Under a crawler's deck, a worm turns the wheel that lifts the camera. Design the housing that holds the worm.

Datum: the worm's axis, right below the wheel's axis; y forward, z up.
- Wheel axis at z 30.07; wheel 14 mm wide, tip radius 23.
- Deck's underside at z 9.07, with a recess above it to x ±20, and four M4 threads, 7.1 mm deep, at x ±25, y −21 and 20.
- Bearings: 10 × 22 × 6 from y −27 to −21, and 8 × 22 × 7 from 17 to 24. The worm, 21 mm across, carries both and goes in from the rear.
- A motor flange closes the rear at y −27.5, with M3 clearance holes at x ±18, z 2.07. A 0.5 mm shim lies between it and the rear bearing.
- Two 31.8 mm motors lie lengthwise at x ±16.5, z −24.4.
- Thrust: 1.5 kN rearward, 1 kN forward.
- Dry bay, greased mesh; 120 a year.

Both bearings are 22 mm outside, so one bore from the rear holds them in line and lets the worm slide in complete. The bore stops at a 3 mm lip with a 17 mm opening, which takes the forward thrust: 1,000 N over the ring from 17 to 22 mm is 6.5 MPa. Rearward thrust goes through the shim to the flange and its two M3 threads, 750 N each.

The motors below set the outside. A barrel of 13 mm radius clears them by about 0.6 mm, which leaves only 2 mm of wall round the bore. Two flat wings, 60 mm across in all and 15 mm deep, stiffen the barrel and sit on the deck. Four M4 screws with sunk heads hold them from below.

A slot 16 mm wide opens the barrel upward for the wheel, with 1 mm on each side, and keeps grease near the mesh. It is milled from aluminium, since the bay is dry and the stresses are low.

The model, in CadQuery:

```python
"""Worm block. The shim behind the rear bearing is chosen at assembly, to leave the pair no play.
It is drawn in its place in the crawler: the brief's datum lies at y 125, z 112.93."""

import math
import cadquery as cq

SIDES = (-1, 1)
PITCH = {1.6: 0.35, 2: 0.4, 2.5: 0.45, 3: 0.5, 4: 0.7, 5: 0.8, 6: 1}  # ISO 261 coarse
CLEAR = {1.6: 1.8, 2: 2.4, 2.5: 2.9, 3: 3.4, 4: 4.5, 5: 5.5, 6: 6.6}  # ISO 273 medium
COUNTERBORE = {2: 4.5, 3: 6, 4: 7.5}
LEAD = 0.4  # lead-in of seats and shaft ends
SLIDING_FIT = 0.01
CORNER = 6.5  # inside corners of deep pockets
BODY_TOP = 122
LIFT_AT = (125, 143)
WORM_MODULE = 1.5
WORM_D = 18
WHEEL_TEETH = 28
WORM_ANGLE = math.degrees(math.asin(WORM_MODULE / WORM_D))
WORM_LEAD = math.pi * WORM_MODULE / math.cos(math.radians(WORM_ANGLE))
WHEEL_D = WHEEL_TEETH * WORM_LEAD / math.pi
WORM_Z = LIFT_AT[1] - (WHEEL_D + WORM_D) / 2
WORM_REAR_BEARING, WORM_FRONT_BEARING, WORM_SHIM = (10, 22, 6), (8, 22, 7), 0.5
WORM_BEARINGS = (-27, 17)
WORM_END = 27
BLOCK_X = 30
BLOCK_Z = 107
BLOCK_R = 13
FLANGE_T = 5
FLANGE_SCREW = (18, 115)
BLOCK_SCREWS = [(s * 25, LIFT_AT[0] + y) for s in SIDES for y in (-21, 20)]


def sliding_seat_of(bearing):
    """For an outer ring that stands still between shoulders, and comes out by hand."""
    return bearing[1] + SLIDING_FIT


def tapped(m, deep):
    """Blind thread along +y, with the tap drill two pitches deeper."""
    core, floor = m - PITCH[m], deep + 2 * PITCH[m]
    corners = [(0, 0), (m, 0), (m, deep), (core, deep), (core, floor), (0, floor + 0.3 * core)]
    return (
        cq.Workplane("XY")
        .polyline([(d / 2, y) for d, y in corners])
        .close()
        .revolve(360, (0, 0, 0), (0, 1, 0))
    )


FLANGE_Y = LIFT_AT[0] + WORM_BEARINGS[0] - WORM_SHIM - FLANGE_T

rear = FLANGE_Y + FLANGE_T
length, seat = LIFT_AT[0] + WORM_END - rear, LIFT_AT[0] + WORM_BEARINGS[1] + WORM_FRONT_BEARING[2] - rear

# worm case
block = (
    cq.Workplane("XZ", origin=(0, rear, (BLOCK_Z + BODY_TOP) / 2))
    .rect(2 * BLOCK_X, BODY_TOP - BLOCK_Z)
    .extrude(-length)
    .union(cq.Workplane("XZ", origin=(0, rear, WORM_Z)).circle(BLOCK_R).extrude(-length))
    .edges("|Y")
    .filter(lambda e: abs(e.Center().x) < BLOCK_R)
    .fillet(CORNER)
)

# bearing seats, with a lead-in at the rear
block = (
    block.copyWorkplane(cq.Workplane("XZ", origin=(0, rear, WORM_Z)))
    .pushPoints([(0, 0)])
    .circle(sliding_seat_of(WORM_REAR_BEARING) / 2)
    .cutBlind(-seat)
    .pushPoints([(0, 0)])
    .circle(17 / 2)
    .cutBlind(-length)
    .faces("<Y")
    .edges("%CIRCLE")
    .filter(lambda e: e.IsClosed())
    .chamfer(LEAD)
)

# the wheel dips in here, and the mesh is packed with grease
pocket_y = (rear + 9, LIFT_AT[0] + WORM_BEARINGS[1] - 0.2)
block = block.cut(
    cq.Workplane("XY", origin=(0, sum(pocket_y) / 2, WORM_Z + 6))
    .rect(16, pocket_y[1] - pocket_y[0])
    .extrude(BLOCK_R)
    .edges("|Z")
    .fillet(3.5)
)

# counterbored from below
block = (
    block.copyWorkplane(cq.Workplane("XY", origin=(0, 0, BLOCK_Z)))
    .pushPoints(BLOCK_SCREWS)
    .circle(CLEAR[4] / 2)
    .cutBlind(BODY_TOP - BLOCK_Z)
    .pushPoints(BLOCK_SCREWS)
    .circle(COUNTERBORE[4] / 2)
    .cutBlind(5)
)

for s in SIDES:
    block = block.cut(tapped(3, 6).translate((s * FLANGE_SCREW[0], rear, FLANGE_SCREW[1])))

result = block
```
